Resin is shut off in our dispensing head by a soft PTFE poppet that is pulled up against a ring. The ring wears, and a rental workshop must be able to renew it without buying a new aluminium block.

Datum is a shoulder in the block, facing down. Below it the pocket is 11.00 mm in diameter and open to the underside; above it the passage is 8 mm, and open to the top of the block once the stem, its guides and gland are out.
- The poppet is a 45 degree cone, 6 mm across at its top and 8.6 mm at its rim. When shut, its top is 5 mm below the shoulder.
- Its stem, 4.6 mm thick, passes through the ring and moves 2 mm.

Resin comes from above at up to 15 bar. The air cylinder pulls with up to 90 N. Epoxy, amine hardener and ester solvent all pass. Two per head, 240 a year.

A pressed ring answers the wish for a renewable seat: the poppet pushes it up against the shoulder, and it can be pushed out from above with a 7.8 mm drift, which bears on the 0.4 mm of ring that it overlaps.

I turn it from cold-drawn 303 stainless, which cuts cleanly and stands the resin and solvent. The outside is drawn at 11.03 mm for the 11.00 mm pocket, with a 0.4 mm lead at the upper end. The 0.03 mm grips at about 80 MPa, and at a friction of 0.15 the ring takes some 2.3 kN to move, which a small arbor press gives. The 9.3 mm² of ring under the drift then bears about 250 MPa, and cold-drawn 303 yields at some 400 MPa; the drift must be of hardened steel. The pocket's wall sees some 150 MPa, against the 275 MPa at which 6061-T6 yields, so it stays good for the next ring. The fit can't be much lighter, as a pocket reamed to H7 may measure 11.018 mm. Even there 0.012 mm is left, which holds about 0.9 kN against the 143 N that 15 bar could put on the ring's whole face. The bore is 7 mm, which leaves 1.2 mm all round the stem for resin.

The cone is 7 mm across at 5.5 mm below the shoulder. So the ring is 6 mm long, and its lower end has a 0.5 mm bevel at 45 degrees to match. A bare edge would cut into PTFE. The bevel spreads 90 N over a projected 11.8 mm², or 7.6 MPa. Bore, bevel and outside are cut in one setting, so the seat is true to its pocket. Passivating finishes it.

The part in CadQuery (millimetres):

```python
"""Valve seat. Pressed into the block against a shoulder; the poppet shuts on the bevel at its lower end. It is pushed out from above when worn.
z = 0 is the lower end, and the shoulder is at z = 6"""

import cadquery as cq

SEAT_D = 11
SEAT_BORE = 7
SEAT_L = 6
SEAT_LAND = 0.5

inside, outside = SEAT_BORE / 2, (SEAT_D + 0.03) / 2
ring = (
    cq.Workplane("XZ")
    .polyline([(inside + SEAT_LAND, 0), (outside, 0), (outside, SEAT_L - 0.4), (outside - 0.4, SEAT_L), (inside, SEAT_L), (inside, SEAT_LAND)])
    .close()
    .revolve(360, (0, 0, 0), (0, 1, 0))
)

result = ring
```
